We need the middle side wall of a transfer cart's right-hand box girder, two per cart and 80 a year. Measure lengths from the cart's middle and heights from the floor.

The girder's top plate has its underside at 470. The bottom plate lies between the two walls, with its underside at 150. The end walls butt on at 650 each way. Two gas ducts of rectangular steel tube, 150 wide and 80 high with corners of 8, pass square through the wall at 155 and 395 toward the caster end. Their tops touch the top plate.

The girder is welded upside down: top plate first, then the ducts, then the walls lowered over them. Both walls together carry 37 kN of shear. The hall is dry and the girder is painted.

The wall is a flat plate, 1,300 long and 320 high, so I laser cut it from 10 mm S235 and let it end flush with the bottom plate's underside.

The ducts are already in place when the wall comes down, so closed holes could not pass over them. I cut two notches that open at the top edge instead. Each is 152 wide and 81 deep, which leaves 1 beside and below the duct for the weld to bridge. The notch corners have the duct's own radius of 8.

The notches need this play for tube as the mill delivers it. Its sides may be 1% over size, so a duct may measure 151.5 × 80.8. With a play of only 0.2, that is 1.1 wider and 0.6 higher than the notch, and the wall would jam on the duct or stand off the top plate. With 1, the largest duct still has 0.25 on each side and 0.2 below. The ducts lie loose until both walls are down, so that the notches set their places; only then are they welded.

Below a notch 239 of height remains. Half of 37 kN over 239 × 10 is 7.7 MPa, so the notches need no doubling plates.

CAD program (build123d, mm):

```python
"""Middle web. The right girder's, notched for the gas ducts.

x runs along the cart from its middle, with the caster end at -x. y runs up from the wall's mid-height, 310 above the floor.
"""

from build123d import *

DECK_TOP = 500
SIDES = (-1, 1)
MAT_T = 5
DECK_T = 10
PLATE_TOP = DECK_TOP - MAT_T
FRAME_TOP = PLATE_TOP - DECK_T
BEAM_W = 150
BEAM_H = 80
BEAM_R = 8
HATCH_PITCH = 550
HATCH_PAIR_YS = (0, 1500)  # two hatches over battery and power tray, two over the drives
HATCH_YS = [y + s * HATCH_PITCH / 2 for y in HATCH_PAIR_YS for s in SIDES]
DUCT_PITCH = 240
DUCT_PLAY = 1  # beside and below a duct, whose tube may be 1% over size
GIRDER_LOW = 150
WEB_T = 10
FLANGE_T = 15
WEB_TOP = FRAME_TOP - FLANGE_T
WEB_JOINT = 650
BATTERY_Y, TRAY_Y = HATCH_YS[:2]
WEB_MIDDLE = (GIRDER_LOW + WEB_TOP) / 2
DUCT_YS = [BATTERY_Y + s * DUCT_PITCH / 2 for s in SIDES]

with BuildPart() as web:
    with BuildSketch():
        Rectangle(2 * WEB_JOINT, WEB_TOP - GIRDER_LOW)
        with Locations(*[(y, WEB_TOP - WEB_MIDDLE) for y in DUCT_YS]):
            RectangleRounded(BEAM_W + 2 * DUCT_PLAY, 2 * (BEAM_H + DUCT_PLAY), BEAM_R, mode=Mode.SUBTRACT)
    extrude(amount=WEB_T)

result = web.part
```
